This circuit board is also the chassis of a 2.1 g linear servo, and 50,000 are needed a year. Measured from its centre, with y along the stroke, the helicopter's seats are at x ±6.9, y ±7.4 mm, for 1.2 mm screws; they leave 1 mm below the board for components. A moulded frame on top is held by 0.8 mm screws at (-4.95, 7.1), (-4.95, -0.4) and (5, ±7.8), and located by 0.9 mm pegs at (-0.5, 7.3) and (-0.5, -3.1). It carries the motor at x -2.2 and the lead screw at x 2.1, both along y. A slider carries two sprung contacts, 0.6 mm wide and 1.5 mm apart about x 2.1. They travel 4.55 mm each way from y 1.8, or 5.3 mm if the slider overruns to its stops, and the board must let the circuit read their position. A gear that starts at y 9.6 reaches 0.78 mm below the top face.

The board has to be circuit, chassis and position sensor, so I use FR4, 0.6 mm thick, etched and routed. It is 18 mm long: it ends at y 9.0, clear of the gear, and still leaves 0.95 mm of material beyond the 1.3 mm mounting holes. The width of 16.9 mm leaves 0.9 mm at the sides.

Screws and pegs of the frame all get 1.0 mm holes.

For position I print two tracks on the top face, a carbon resistor and a silver collector, at the contacts' 1.5 mm pitch. Each is 1.2 mm wide, so a 0.6 mm contact has 0.3 mm to wander on either side. They are 11.6 mm long and centred on the contacts' travel. At the hard stops 5.8 - 5.3 = 0.5 mm of track is left, so the contacts stay on it.

Both long edges have a relief 11.4 mm long, 1.35 mm deep on the screw's side and 0.45 mm on the motor's.

The model, in CadQuery:

```python
"""Board. On top lie the potentiometer's two printed tracks: the carbon resistor toward the motor, and the silver collector."""

from math import cos, radians, sin
import cadquery as cq

BOARD_W, BOARD_L, BOARD_T = 16.9, 18, 0.6
RELIEF_Y, RELIEF_R = 5.7, 0.5
RELIEF_SCREW_SIDE, RELIEF_MOTOR_SIDE = 1.35, 0.45
MOUNT_X, MOUNT_Y, MOUNT_D = 13.8, 14.8, 1.3  # for the airframe's 1.2 mm screws, with heads up to 1.8
SCREW_HOLE_D, PEG_HOLE_D = 1, 1
STRIP_L, STRIP_W, STRIP_T, STRIP_PITCH = 11.6, 1.2, 0.04, 1.5  # the potentiometer's printed tracks
AXIS_H, SCREW_X = 2.8, 2.1
EARS = [(-4.95, 7.1), (-4.95, -0.4), (5, 7.8), (5, -7.8)]
PEGS = [(-0.5, 7.3), (-0.5, -3.1)]
FOOT_L = 4.8
FOOT_BOTTOM = -2
LEDGE_L = 0.3
WIPER_T = 0.06
WIPER_R = 0.3
WIPER_ROOT = 1.2
LEAF_ANGLE = 15
WIPER_Y = -FOOT_L / 2 + LEDGE_L
WIPER_DROP = AXIS_H + FOOT_BOTTOM - STRIP_T
LEAF_L = (WIPER_DROP - WIPER_T - (2 * WIPER_R + WIPER_T) * (1 - cos(radians(LEAF_ANGLE)))) / sin(radians(LEAF_ANGLE))
CONTACT_Y = (WIPER_Y + WIPER_ROOT + LEAF_L * cos(radians(LEAF_ANGLE))
             + (2 * WIPER_R + WIPER_T) * sin(radians(LEAF_ANGLE)))


def relief(x, width):
    return (
        cq.Workplane("XY")
        .center(x, 0)
        .rect(width, 2 * RELIEF_Y)
        .extrude(BOARD_T)
        .edges("|Z")
        .fillet(RELIEF_R)
    )


board = (
    cq.Workplane("XY")
    .rect(BOARD_W, BOARD_L)
    .extrude(BOARD_T)
    .cut(relief(BOARD_W / 2, 2 * RELIEF_SCREW_SIDE))
    .cut(relief(-BOARD_W / 2 + RELIEF_MOTOR_SIDE - 2 * RELIEF_R, 4 * RELIEF_R))
)
board = board.rarray(MOUNT_X, MOUNT_Y, 2, 2).circle(MOUNT_D / 2).cutBlind(BOARD_T)
board = board.pushPoints(EARS).circle(SCREW_HOLE_D / 2).cutBlind(BOARD_T)
board = board.pushPoints(PEGS).circle(PEG_HOLE_D / 2).cutBlind(BOARD_T)

strips = (
    cq.Workplane("XY", origin=(SCREW_X, CONTACT_Y, BOARD_T))
    .rarray(STRIP_PITCH, 1, 2, 1)
    .rect(STRIP_W, STRIP_L)
    .extrude(STRIP_T)
)

result = board.union(strips)
```
